The rear of a servo motor needs a closed cover over its encoder. Measure z from the face it sits on, away from the motor; y points up from the shaft's axis.
- Seat: spigot 52.96 across, 3 high, with O-ring 51 x 1. M3 threads, 8 deep, on radius 29.3 at 29, 119, 209, 299°.
- Inside: board 46 across, with screw heads up to z = 22; its plug and a loop of wires up to z = 41.
- On top, a lead hood 17 x 17 stands on a flat at y = 29.2, centred at z = 36. Two M2.5 x 10 screws at z = 41.7, 5.7 either side, enter by 5 mm.
- Under the hood's centre a plug 7.5 x 3.9 must pass. A rubber bush of 8.9 seals the same hole.
- Outline: 60 mm square with corner flutes that leave lands of 37.5. End before z = 60.
- IP54, 95 °C. Quantity: 20,000 yearly.

A deep, closed cup with holes on two sides, 20,000 times a year, suits a die casting in A380, faced, bored and drilled afterwards and painted outside.

It is 45.5 mm long with a 2.5 mm end wall, which leaves 43 mm inside for contents that reach 41 mm. The outside draws at 0.6° and the room at 1.3°. The mouth is bored to 53 mm for the spigot, with a chamfer that leads the O-ring in.

There is no room for ears outside the square, so the four M3 screws run the whole length through the wall beside the flutes, outside the O-ring. Their heads seat 2.2 mm below the end face.

The draft leaves the top sloping, so a flat is milled at y = 29.2 for the hood. The wire hole is 8.5 mm: the plug passes and the bush is squeezed by 0.2 mm a side. Two bosses in the far end keep the hood's screw holes blind, so they can't leak.

CAD program (CadQuery, mm):

```python
"""Encoder cover. Z counts from the motor's front flange face, so the face that the cover sits on is at Z = 92.5; Y is up."""

import math
import cadquery as cq

FRAME = 60
LAND = 37.5
FLUTE_R = 7
BEVEL = 1.3
REAR_END = 92.5
LENGTH = 138
HALF = FRAME / 2
CORE_DRAFT = 2
COVER_DRAFT = 0.6
STOCK = 0.5  # on cast faces that are machined
LEAD_IN = 0.5
EDGE = 0.3
MOUTH = 0.2
HEAD_HOLE = 5.9
COVER_R = 29.3
COVER_ANGLES = (29, 119, 209, 299)
COVER_SEAT = 135.8
CLEAR = {2: 2.4, 2.5: 2.9, 3: 3.4}
PITCH = {2: 0.4, 2.5: 0.45, 3: 0.5, 4: 0.7}
SPIGOT_D = 53
SPIGOT_L = 3
RIB_W = 6
COVER_WALL = 2.5
COVER_BOSS_H = 4
SIGNAL_X = 128.5
SIGNAL_SEAT = 29.2
SIGNAL_HOOD = (-8.5, 8.5, 17, 11)
SIGNAL_SCREWS = ((5.7, -5.7), (5.7, 5.7))
SEAT_MARGIN = 1
SEAT_R = 3
HOOD_THREAD_L = 6
SIGNAL_HOLE = (0, 8.5)  # the board plug passes it
WIRE_HOLE_L = 5.5
COVER_BORE = [(SPIGOT_D / 2 + EDGE, REAR_END), (SPIGOT_D / 2, REAR_END + 2 * EDGE), (SPIGOT_D / 2, REAR_END + SPIGOT_L + LEAD_IN)]


def polar(radius, angle):
    return radius * math.cos(math.radians(angle)), radius * math.sin(math.radians(angle))


def lean(depth, angle):
    return depth * math.tan(math.radians(angle))


def bored(contour, plane="XZ"):
    """The room inside a turned contour."""
    points = [(0, contour[0][1]), *contour, (0, contour[-1][1])]
    return cq.Workplane(plane).polyline(points).close().revolve(360, (0, 0), (0, 1))


def frame_outline():
    return (
        cq.Sketch()
        .rect(FRAME, FRAME)
        .rarray(LAND + HALF, LAND + HALF, 2, 2)
        .rect(HALF, HALF, mode="s")
        .reset()
        .vertices(cq.selectors.BoxSelector((-LAND / 2 - 1, -LAND / 2 - 1, -1), (LAND / 2 + 1, LAND / 2 + 1, 1)))
        .fillet(FLUTE_R)
        .reset()
        .vertices(">X or <X or >Y or <Y")
        .chamfer(BEVEL)
        .reset()
    )


def drilled(d, depth, mouth):
    """A blind hole down from Y = 0, with a carbide drill's point and a chamfered mouth."""
    points = [(0, 0), (d / 2 + mouth, 0), (d / 2, -mouth), (d / 2, -depth), (0, -depth - lean(d / 2, 20))]
    return cq.Workplane("XY").polyline(points).close().revolve(360, (0, 0), (0, 1))


def tap_drill_depth(d, length):
    return length + 2 * PITCH[d]


def tapped(d, length, mouth=MOUTH):
    core_r, depth = (d - PITCH[d]) / 2, tap_drill_depth(d, length)
    points = [
        (0, 0),
        (d / 2 + mouth, 0),
        (d / 2, -mouth),
        (d / 2, -length),
        (core_r, -length),
        (core_r, -depth),
        (0, -depth - lean(core_r, 20)),
    ]
    return cq.Workplane("XY").polyline(points).close().revolve(360, (0, 0), (0, 1))


def signal_seat():
    """The flat that is milled under a hood; it runs out at the rear."""
    front, rear, width, _ = SIGNAL_HOOD
    return (
        cq.Workplane("XY")
        .box(width + 2 * SEAT_MARGIN, 1, rear - front + SEAT_MARGIN + 2 * SEAT_R, centered=(True, False, False))
        .edges("|Y")
        .fillet(SEAT_R)
        .translate((0, SIGNAL_SEAT, SIGNAL_X + front - SEAT_MARGIN))
    )


def cover_outside():
    return (
        cq.Workplane("XY", origin=(0, 0, REAR_END - STOCK))
        .placeSketch(frame_outline())
        .extrude(LENGTH - REAR_END + STOCK, taper=COVER_DRAFT)
        .faces(">Z")
        .edges()
        .chamfer(LEAD_IN)
    )


def cover_room():
    mouth_r, floor = SPIGOT_D / 2 - STOCK, LENGTH - COVER_WALL
    room = (
        bored([(mouth_r, REAR_END - STOCK), (mouth_r - lean(floor - REAR_END, 1.3), floor)])
        .faces(">Z")
        .edges()
        .fillet(1.5)
    )
    # Bosses keep the holes of the hood's screws blind
    boss_outlines = (
        cq.Sketch()
        .push([(across, SIGNAL_SEAT) for _, across in SIGNAL_SCREWS])
        .rect(RIB_W, 2 * (HOOD_THREAD_L + 3))
        .reset()
        .vertices()
        .fillet(2)
        .reset()
    )
    bosses = (
        cq.Workplane("XY", origin=(0, 0, floor))
        .placeSketch(boss_outlines)
        .extrude(-COVER_BOSS_H, taper=CORE_DRAFT)
    )
    return room.cut(bosses)


cover = cover_outside().cut(cover_room())
cover = cover.cut(cq.Workplane("XY", origin=(0, 0, REAR_END)).rect(2 * FRAME, 2 * FRAME).extrude(-2 * STOCK))
cover = cover.cut(bored(COVER_BORE))
cover = cover.cut(signal_seat())
cover = (
    cover.copyWorkplane(cq.Workplane("XY", origin=(0, 0, LENGTH)))
    .pushPoints([polar(COVER_R, a) for a in COVER_ANGLES])
    .cboreHole(CLEAR[3], HEAD_HOLE, LENGTH - COVER_SEAT)
)
for along, across in SIGNAL_SCREWS:
    cover = cover.cut(tapped(2.5, HOOD_THREAD_L).translate((across, SIGNAL_SEAT, SIGNAL_X + along)))
cover = cover.cut(
    drilled(SIGNAL_HOLE[1], WIRE_HOLE_L, MOUTH).translate((0, SIGNAL_SEAT, SIGNAL_X + SIGNAL_HOLE[0]))
)

result = cover
```
